Motors leave our works with a bare, ground shaft end that must reach the customer without rust or dents. We need a cover for it, 5,000 a year, that goes on by hand, stays on in transit and comes off without a tool. The shaft is 19 mm k6 and stands 40 mm out from its shoulder, which is level with the motor's mounting face. Round the shoulder, which is 25 mm across, the motor's face is recessed by 1.5 mm, out to a diameter of 80 mm. A key, 6 mm wide, lies between 4 and 36 mm from the shoulder, and its top is 12 mm from the shaft's axis. The mould has to open straight.

Soft LDPE doesn't mark a ground shaft and gives enough to grip it. The wall is 0.7 mm, and a channel along one side covers the key with 0.2 mm of play.

A plain bore would be either loose or hard to push on, given the spread of moulded sizes. So the bore is 0.1 mm larger than the shaft at the closed end and widens by 0.6 degrees toward the mouth. Three lengthwise beads inside leave only 18.6 mm at the closed end. They follow the same slope, so they grip over the inner half of the length, and the cap goes on easily at first.

The 30 mm brim gives the fingers a hold and ends 0.5 mm short of the shoulder. Fine ribs, 0.2 mm high, help the grip. Everything runs lengthwise, so the mould parts at the brim without slides. The gate sits in a dimple at the closed end.

The cap alone doesn't keep rust off. Its mouth stands open by 0.46 mm all round the shaft, and wider at the key's channel, so damp air gets in. So the shaft end and its key are wiped with a thin film of rust-preventive oil, right up to the shoulder, just before the cap goes on. The customer wipes it off before fitting a hub. Oil also lets the beads slip more easily, so the cap's hold in transit has to be tried on an oiled shaft.

The model, in FreeCAD:

```python
"""Shaft cap, for an oiled shaft end. Its mouth lies at z = 0, 0.5 mm out from the shaft's shoulder; the closed end points to -Z, and the key's channel lies at +Y."""

import math
import FreeCAD as App
import Part
from FreeCAD import Vector

SHAFT_D = 19
SHAFT_L = 40
KEY_W = 6
KEY_L = 32
KEYWAY_H = 3.5
CAP_BRIM_D, CAP_WALL, CAP_ROUND, CAP_AT, CAP_DIMPLE = 30, 0.7, 2, -0.5, 3
CAP_RIBS, CAP_RIB_W, CAP_RIB_H, CAP_GATE = 90, (0.9, 0.65), 0.2, 1.2  # the ribs narrow toward the end
CAP_DRAFT, CAP_PLAY, CAP_KEY_PLAY = 0.6, 0.1, 0.2
CAP_GRIP, CAP_BEAD_R, CAP_BEADS = 0.4, 0.7, (30, 150, 270)  # three beads inside are tight by the grip at the closed end, and the wall gives


def slope(degrees):
    return math.tan(math.radians(degrees))


def polar(radius, degrees):
    return radius * math.cos(math.radians(degrees)), radius * math.sin(math.radians(degrees))


def rounded(corners):
    """A face in the XZ plane through corners (x, z) or (x, z, radius)."""
    points = [Vector(c[0], 0, c[1]) for c in corners]
    paths = []
    for i, corner in enumerate(corners):
        point = points[i]
        if len(corner) == 2:
            paths.append([point])
            continue
        radius = corner[2]
        back = (points[i - 1] - point).normalize()
        ahead = (points[(i + 1) % len(points)] - point).normalize()
        half = back.getAngle(ahead) / 2
        reach = radius / math.tan(half)
        middle = point + (back + ahead).normalize() * (radius / math.sin(half) - radius)
        paths.append([point + back * reach, middle, point + ahead * reach])
    edges = []
    for path, following in zip(paths, paths[1:] + paths[:1]):
        if len(path) == 3:
            edges.append(Part.Arc(*path).toShape())
        edges.append(Part.LineSegment(path[-1], following[0]).toShape())
    return Part.Face(Part.Wire(edges))


def revolved(corners):
    """A solid round the axis, from corners (r, z) or (r, z, radius)."""
    return rounded(corners).revolve(Vector(0, 0, 0), Vector(0, 0, 1), 360)


def inside(contour):
    """All that lies between a bored contour and the axis."""
    return revolved([(0, contour[0][1]), *contour, (0, contour[-1][1])])


CAP_DEPTH = SHAFT_L + CAP_AT


def cap_radius(z):
    """Inside the cap, whose mouth lies at z = 0."""
    return (SHAFT_D + CAP_PLAY) / 2 + (CAP_DEPTH + z) * slope(CAP_DRAFT)


def key_channel(wall):
    """What covers the key, so much larger than its room."""
    lean, play = slope(CAP_DRAFT), CAP_KEY_PLAY + wall
    end, half, crown = -(SHAFT_L + KEY_L) / 2 - CAP_AT - play, KEY_W / 2 + play, SHAFT_D / 2 - KEYWAY_H + KEY_W + play
    channel = rounded([(-half + end * lean, 0), (half - end * lean, 0), (half, end, half - 0.2), (-half, end, half - 0.2)]).extrude(Vector(0, SHAFT_D, 0))
    # the crown leans outward toward the mouth
    above = Part.Face(Part.makePolygon([
        Vector(-SHAFT_D, crown - lean, end - 1),
        Vector(-SHAFT_D, crown + (1 - end) * lean, 1),
        Vector(-SHAFT_D, SHAFT_D + 1, 1),
        Vector(-SHAFT_D, SHAFT_D + 1, end - 1),
        Vector(-SHAFT_D, crown - lean, end - 1),
    ])).extrude(Vector(2 * SHAFT_D, 0, 0))
    return channel.cut(above)


def cap_room():
    room = inside([(cap_radius(0), 0), (cap_radius(-CAP_DEPTH), -CAP_DEPTH, 1)])
    room = room.fuse(key_channel(0)).removeSplitter()
    for angle in CAP_BEADS:
        centre = Vector(*polar((SHAFT_D - CAP_GRIP) / 2 + CAP_BEAD_R, angle), -CAP_DEPTH)
        circle = Part.Circle(centre, Vector(0, 0, 1), CAP_BEAD_R).toShape()
        bead = Part.Face(Part.Wire([circle])).extrude(Vector(*polar(slope(CAP_DRAFT), angle), 1) * (CAP_DEPTH + 1))
        room = room.cut(bead)
    return room


tip = -CAP_DEPTH - CAP_WALL

profiles = []
for z, width in zip((-CAP_WALL / 2, tip + CAP_ROUND), CAP_RIB_W):
    foot = cap_radius(z) + CAP_WALL - 0.1
    top = cap_radius(z) + CAP_WALL + CAP_RIB_H
    top_half = width / 2 - (CAP_RIB_H + 0.1)  # flanks at 45 degrees
    profiles.append(Part.makePolygon([
        Vector(foot, -width / 2, z),
        Vector(top, -top_half, z),
        Vector(top, top_half, z),
        Vector(foot, width / 2, z),
        Vector(foot, -width / 2, z),
    ]))
rib = Part.makeLoft(profiles, True)

cap = inside([(CAP_BRIM_D / 2, 0), (CAP_BRIM_D / 2, -CAP_WALL), (cap_radius(-CAP_WALL) + CAP_WALL, -CAP_WALL), (cap_radius(tip) + CAP_WALL, tip, CAP_ROUND - 0.2)])
ribs = [rib.rotated(Vector(0, 0, 0), Vector(0, 0, 1), 90 + a) for a in range(0, 360, 360 // CAP_RIBS) if 25 < a < 335]
cap = cap.multiFuse(ribs)
cap = cap.fuse(key_channel(CAP_WALL)).removeSplitter()
cap = cap.cut(cap_room())
cap = cap.cut(revolved([(CAP_DIMPLE / 2, tip), (CAP_DIMPLE / 3, tip + 0.15), (CAP_GATE / 2 + 0.1, tip + 0.15), (CAP_GATE / 2, tip)]))  # dimple round the gate

result = cap.removeSplitter()
Part.show(result)
```
